The 13 kg battery of a hire cart sits in a cradle under a floor opening that locates its sides, and something must keep it from jumping when the cart is trucked between customers, at up to 2 g net upward. The pack is 240 mm wide and stands 144 mm above the floor plate, which has an M5 thread 139 mm to each side of the pack's middle. Two foam pads, 36 mm square and 6 mm thick, lie on its top 97 mm either side of the middle and should be squeezed to 4.2 mm; along the pack, the hand grips begin 49 mm from the middle and the terminals stand at 90 mm. One person must be able to free it with a hand tool, and 200 are made a year.

Two screws and one folded band are the least that will hold the pack and still come off quickly. The band is 2 mm mild steel, laser cut and bent to a top hat, with feet that reach 150 mm from the middle.

Its underside stands 148.2 mm above the plate, which sets the foam to 4.2 mm, a squeeze of 30%. The legs clear the pack by 2 mm a side, since the floor's opening does the locating.

The jolt is 13 × 9.81 × 2 = 255 N, half on each pad, about 26 mm from a leg. At 40 mm wide the band sees 128 × 26 / (40 × 2² / 6) = 125 MPa. That width also leaves the grips and terminals free. It is zinc plated.

The part in CadQuery (millimetres):

```python
"""Battery strap."""

import cadquery as cq

CLEAR = {3: 3.4, 4: 4.5, 5: 5.5, 8: 9}  # ISO 273 clearance holes
SIDES = (-1, 1)  # left, right
SKIN = 2
FOAM_FITTED = 4.2
CHASSIS_Z = 100
PLATE = 5
CHASSIS_TOP = CHASSIS_Z + PLATE
BATTERY = (230, 240, 195)
BATTERY_Z = 54
STRAP_W = 40
STRAP_SCREWS = [(0, s * 139) for s in SIDES]


def hat(half, foot, high, t, width):
    """A folded top-hat section along x: half is its outer half width, and its feet stand on z = 0."""
    inner = half - t
    under = [(-foot, 0), (-inner, 0), (-inner, high - t), (inner, high - t), (inner, 0), (foot, 0)]
    over = [(foot, t), (half, t), (half, high), (-half, high), (-half, t), (-foot, t)]
    body = cq.Workplane("YZ").polyline(under + over).close().extrude(width / 2, both=True)

    # Bends: inside radius t, outside radius 2 t
    for y, z, r in [(half, t, t), (inner, high - t, t), (inner, 0, 2 * t), (half, high, 2 * t)]:
        pair = cq.selectors.BoxSelector((-width, -y - 0.1, z - 0.1), (width, y + 0.1, z + 0.1))
        body = body.edges("|X").edges(pair).fillet(r)
    return body


STRAP_HIGH = BATTERY_Z + BATTERY[2] + FOAM_FITTED + SKIN - CHASSIS_TOP

strap = hat(BATTERY[1] / 2 + 2 * SKIN, 150, STRAP_HIGH, SKIN, STRAP_W)
holes = cq.Workplane("XY").pushPoints(STRAP_SCREWS).circle(CLEAR[5] / 2).extrude(SKIN)

result = strap.cut(holes)
```
